Design the seal at the bottom outlet of a spray tank. It lies between a flat round plate, 38.4 mm across, and the end of the tank's neck above it. The neck touches it only on a ring-shaped land from 34 to 36 mm diameter.

A nut with an M42 x 3 thread, tightened by hand, presses the plate up without turning it. The seal has to pass through that nut's thread, which is 38.7 mm wide at its crests. A strainer and a level sensor stand on the plate and reach 14 mm from its centre.

The liquid is a water-based crop spray, at most 210 mm deep above the joint. The outlet is opened for cleaning, so the seal must work again each time. Yearly need: 200.

The pressure is tiny: 210 mm of water is about 21 mbar. What matters is that the seal closes by hand, time after time, in water-based chemicals. EPDM rubber suits that, and a flat ring cut by laser from sheet needs no tool.

It is 2 mm thick. Squeezed by a fifth, to 1.6 mm, it takes up small errors in the land, and on a 3 mm pitch those 0.4 mm are only about an eighth of a turn.

The outside is 38.4 mm, the same as the plate, so it passes the nut's thread and covers the land with 1.2 mm to spare. The bore is 30 mm. That clears the strainer and sensor by 1 mm and leaves 2 mm of rubber inside the land, so a ring that lies slightly off centre still seals.

The part in build123d (millimetres):

```python
"""Sump gasket."""

from build123d import *

SUMP_D = 42
GASKET_T = 2
SUMP_PLATE = (38.4, 3)
UP = (Align.CENTER, Align.CENTER, Align.MIN)
X = Vector(1, 0, 0)


def facing(at, way):
    """A place whose z points along way."""
    return Location(Plane(at, z_dir=way))


def rod(at, way, d, length, mode=Mode.ADD):
    with Locations(facing(at, way)):
        Cylinder(d / 2, length, align=UP, mode=mode)


def hole(at, way, d, depth):
    rod(at, way, d, depth, Mode.SUBTRACT)


def drilled_tube(d, wall, length, holes):
    """A tube along z with cross holes from -x."""
    with BuildPart() as tube:
        with BuildSketch():
            Circle(d / 2)
            Circle(d / 2 - wall, mode=Mode.SUBTRACT)
        extrude(amount=length)
        for z, size, both in holes:
            hole((-d, 0, z), X, size, 2 * d if both else d)
    return tube.part


outside = SUMP_PLATE[0]
bore = SUMP_D - 12
height = GASKET_T

result = drilled_tube(outside, (outside - bore) / 2, height, [])
```
